Behind a cabinet tower's 2 mm front skin, a removable panel of the same thickness and about 8 kg needs a seat that makes it flush; 120 are needed a year, indoors. From the inside of the side wall and from the floor, the skin's opening runs from 52 to 610 mm and from 1088 to 2092 mm, twelve M4 screws lie 12 mm inside its edges in two columns of six, and a 2 mm rubber curtain on the panel's back covers 233 to 413 mm by 1089 to 1289 mm. The skin bends into the side wall at 2 mm inside radius, has a slit at 814 to 816 mm that must be backed, and takes M4 screws 15 mm from that wall at 820, 1056, 1086 and 1628 mm, whose tips come through; the room behind is 644 mm wide, up to 2120 mm.

The panel is as thick as the skin, so a flat frame directly behind the skin makes it flush. I cut the frame by laser from 2 mm DC01 and weld it in.

Its window is 24 mm smaller than the skin's opening on every side. The twelve M4 threads then lie in the middle of that ledge, and at 0.7 mm pitch each has nearly three turns, enough for a panel of 8 kg.

The curtain lies in the same plane as the frame. A notch 182 mm wide in the lower ledge clears it by 1 mm; without it, the rubber would hold the panel off its seat.

The frame is 642 mm wide and starts 2 mm from the side wall, where the skin's bend ends, so it lies flat. It reaches down to 790 mm and backs the slit with 24 mm to spare. Four 4.5 mm holes let the tips of the other screws through.

CAD program (CadQuery, mm):

```python
"""Far seat frame, drawn about its middle with its front face on z = 0.

In the rectangles and screw places below, the inside of the side wall is at 1252 across, and heights are from the floor.
"""

import cadquery as cq

SHEET = 2
REBATE = 24  # of the seat frame behind a panel
SCREW_EDGE = 12
CLEAR = {4: 4.5, 6: 6.6, 8: 9, 12: 13.5}


def middle(rect):
    return (rect[0] + rect[1]) / 2, (rect[2] + rect[3]) / 2


def extent(rect):
    return rect[1] - rect[0], rect[3] - rect[2]


def inset(rect, by):
    return rect[0] + by, rect[1] - by, rect[2] + by, rect[3] - by


def grid(us, vs):
    return [(u, v) for u in us for v in vs]


def within(rect, points):
    """The points as measured from the rectangle's middle."""
    return [(u - middle(rect)[0], v - middle(rect)[1]) for u, v in points]


def border(rect, across=2, up=2, edge=SCREW_EDGE):
    """Screws evenly spaced round a rectangle."""
    u0, u1, v0, v1 = inset(rect, edge)
    return [(u0 + (u1 - u0) * i / (across - 1), v0 + (v1 - v0) * k / (up - 1))
            for i in range(across) for k in range(up) if i in (0, across - 1) or k in (0, up - 1)]


WIDTH = 1900
TOWER = 650
FAR_TOWER = WIDTH - TOWER
FAR_SEAM = 2120
WALL = 2 * SHEET  # face frame and seat frame
POST = (30, 30, 2)
FAR_POST_Y = (FAR_TOWER + SHEET + POST[0] / 2, WIDTH - WALL - POST[0] / 2)
FAR_SEAT = (FAR_TOWER + WALL, WIDTH - WALL, 790, FAR_SEAM)
CABLE_OPENING, CABLE_SLOT = (1304, 1862, 1088, 2092), (1497, 1653, 1088, 1277)
CURTAIN = (CABLE_SLOT[0] - 12, CABLE_SLOT[1] + 12, CABLE_SLOT[2] + 1, CABLE_SLOT[3] + 12)
FAR_STRIP_SCREWS = grid(FAR_POST_Y[:1], (820, 1056, 1086, 1628))

rect = FAR_SEAT
holes = {4: border(CABLE_OPENING, 2, 6), CLEAR[4]: FAR_STRIP_SCREWS}
windows = [inset(CABLE_OPENING, REBATE), inset(CURTAIN, -1)]

piece = cq.Workplane("XY").rect(*extent(rect)).extrude(-SHEET)

for window in windows:
    piece = piece.pushPoints(within(rect, [middle(window)])).rect(*extent(window)).cutBlind(-SHEET)

for diameter, points in holes.items():
    piece = piece.pushPoints(within(rect, points)).hole(diameter)

result = piece
```
